This plate closes the end of a robot housing and joins it to other modules by hand. 10,000 a year.

Joint face at z = 0, housing toward +z.
- Every face has one pattern, so any two join: four blades toward −z and four slots, repeated every 90°. At −y the blade fills x = 0 to 7.2, from radius 10.5 outward, 9.8 high; the slot mirrors it at −x. Allow 0.15 mm a side.
- Eight magnets, 6 × 8 mm, at radius 27, 8.2° either side of the diagonals, within 1.5 mm of the face. One steel disc, 10 × 2 mm, in the centre.
- A cover, radius 31.5, lies at z = 12.2, with 2.9 × 9.5 screws at x, y = ±13. Its pins reach down to z = 9.45 over each magnet and z = 3.45 over the disc, to keep them in their pockets.
- The housing grips between z = 9.9 and 12.25, from radius 32.9 to 34.6, and has two 3 mm keys, at x = 4.5 on the −y side and x = −4.5 on the +y side.

Twist reaches 1.39 N m; pull, 35 N.

Twist goes through the blades: 1.39 N m over four, at a mean radius of 21.5 mm, is 16 N each. ABS carries that easily, and injection moulding forms the whole pattern in one shot.

Everything draws along z, so the mould needs no slides. The blades' flat sides lean 1°; their backs and outer ends lean 6°, which also guides the mating part in. Slots run out through the rim and are 10.2 mm deep, so the 9.8 mm blades never bottom and the faces meet.

The plate is hollowed to walls of about 2 mm, and the blades are cored from behind against sink marks. Magnet pockets stop 1.2 mm from the face. Four 6 mm bosses with 2.3 mm pilots take the cover's screws.

A 2 mm flange of 34.2 mm radius, at z = 10.2 to 12.2, sits in the housing's grip. Four keyways in it let the plate go in at any quarter turn.

The model, in build123d:

```python
"""Connector plate."""

import math
from build123d import *

WALL = 2.2
DRAFT = 1
RIB_DRAFT = 0.6
LEAD_IN = 0.4
SKIN = 2
BLADE_W = 7.2
BLADE_H = 9.8
BLADE_TAPER = 6  # degrees, on the blade's back and outer end
BLADE_PLAY = 0.15  # each side
NOSE_R = 10.5  # the flat centre
NOSE_TAPER = 9
SLOT_H = 10.2
BACK_Z = SLOT_H + SKIN
MAGNET_D, MAGNET_H = 6, 8
MAGNET_R, MAGNET_SPREAD = 27, 8.2  # pairs on the diagonals, poles alternating
POCKET_FLOOR = 1.2
DISC_D, DISC_T = 10, 2
BOSS_XY = 13
PLATE_R = 32.5
FLANGE_R = 34.2
KEY_X, KEY_W, KEY_R = 4.5, 3, 32.9  # keyways in the flange
PILOT_D = 2.3
BOSS_D = 6
FAR = 50  # a reach beyond the plate's rim


def slope(degrees):
    return math.tan(math.radians(degrees))


def post(d, root, tip, draft=RIB_DRAFT):
    """A drafted round post on z, d across at its tip."""
    with BuildPart() as part:
        with BuildSketch(Plane.XZ):
            Polygon((0, root), (d / 2 + abs(tip - root) * slope(draft), root), (d / 2, tip), (0, tip), align=None)
        revolve()
    return part.part


def turned(*profile):
    """A body of revolution about z from (radius, z) points."""
    with BuildPart() as part:
        with BuildSketch(Plane.XZ):
            Polygon(*profile, align=None)
        revolve()
    return part.part


def bore(d, floor, mouth, draft=RIB_DRAFT):
    """A round hole on z, d across at half its depth, with a lead-in at its mouth."""
    lead = math.copysign(LEAD_IN, mouth - floor)
    lean = (abs(mouth - floor) - LEAD_IN) / 2 * slope(draft)
    return turned((0, floor), (d / 2 - lean, floor), (d / 2 + lean, mouth - lead), (d / 2 + lean + 2 * LEAD_IN, mouth + lead), (0, mouth + lead))


MAGNETS = [(MAGNET_R * math.cos(a), MAGNET_R * math.sin(a))
           for a in (math.radians(45 + 90 * pair + side * MAGNET_SPREAD) for pair in range(4) for side in (-1, 1))]
BOSSES = [(sx * BOSS_XY, sy * BOSS_XY) for sx in (-1, 1) for sy in (-1, 1)]


def tooth(start, end, grow, reach):
    """The front blade's form between two heights over the face, grown all round; its flat side lies on x = 0."""
    with BuildPart() as part:
        for h in (start, end):
            flat, back = h * slope(DRAFT) - grow, BLADE_W - h * slope(BLADE_TAPER) + grow
            nose, tail = NOSE_R + h * slope(NOSE_TAPER) - grow, reach - h * slope(BLADE_TAPER)
            with BuildSketch(Plane.XY.offset(-h)) as outline:
                Polygon((flat, -tail), (back, -tail), (back, -nose), (flat, -nose), align=None)
                fillet(outline.vertices().group_by(Axis.Y)[-1].sort_by(Axis.X)[-1], 4 + grow)
        loft(ruled=True)
    return part.part


def slot(start, end, grow=0.0):
    """The front slot: the mating blade's room."""
    return Rot(0, 180, 0) * tooth(start, end, grow + BLADE_PLAY / 2, FAR)


def connector(body, room, blade_r, roof_z=BACK_Z, boss_z=BACK_Z):
    """Hollows a round body by its room, and gives its face the blades, slots, magnet pockets and screw bosses. The slots' walls end at roof_z."""
    magnet_top = POCKET_FLOOR + MAGNET_H
    disc_top = POCKET_FLOOR + DISC_T + 1.5
    with BuildPart() as blades:
        with PolarLocations(0, 4):
            add(tooth(0, BLADE_H, -BLADE_PLAY / 2, FAR))
        add(turned((0, 0), (blade_r, 0), (blade_r - BLADE_H * slope(BLADE_TAPER), -BLADE_H), (0, -BLADE_H)), mode=Mode.INTERSECT)
    with BuildPart() as hollow:
        add(room)
        with PolarLocations(0, 4):
            add(slot(0, roof_z, SKIN), mode=Mode.SUBTRACT)
        with Locations(*MAGNETS):
            add(post(MAGNET_D + 2.6, 0, magnet_top), mode=Mode.SUBTRACT)
        with Locations(*BOSSES):
            add(post(BOSS_D, 0, boss_z), mode=Mode.SUBTRACT)
        add(post(DISC_D + 3, 0, disc_top), mode=Mode.SUBTRACT)
    with BuildPart() as part:
        add(body)
        add(blades.part)
        add(hollow.part, mode=Mode.SUBTRACT)
        with PolarLocations(0, 4):
            add(slot(-1, SLOT_H), mode=Mode.SUBTRACT)
        with PolarLocations(0, 4):
            add(tooth(-WALL - 0.1, BLADE_H - SKIN, -SKIN - BLADE_PLAY / 2, blade_r - SKIN - 0.5), mode=Mode.SUBTRACT)  # the blades are cored
        with Locations(*MAGNETS):
            add(bore(MAGNET_D + 0.2, POCKET_FLOOR, magnet_top), mode=Mode.SUBTRACT)
        with Locations(*BOSSES):
            add(bore(PILOT_D, SKIN, boss_z), mode=Mode.SUBTRACT)
        add(bore(DISC_D + 0.2, POCKET_FLOOR, disc_top), mode=Mode.SUBTRACT)
    return part.part


lean = BACK_Z * slope(DRAFT)
body = turned((0, 0), (PLATE_R, 0), (PLATE_R + lean, SLOT_H), (FLANGE_R, SLOT_H), (FLANGE_R, BACK_Z), (0, BACK_Z))
room = turned((0, SKIN), (PLATE_R - SKIN, SKIN), (PLATE_R - SKIN + lean, BACK_Z), (0, BACK_Z))
with BuildPart() as plate:
    add(connector(body, room, PLATE_R))
    with BuildSketch(Plane.XY.offset(SLOT_H)):
        with PolarLocations(0, 4):
            with Locations((KEY_X, -KEY_R)):
                Rectangle(KEY_W, 3, align=(Align.CENTER, Align.MAX))
    extrude(amount=SKIN, mode=Mode.SUBTRACT)

result = plate.part
```
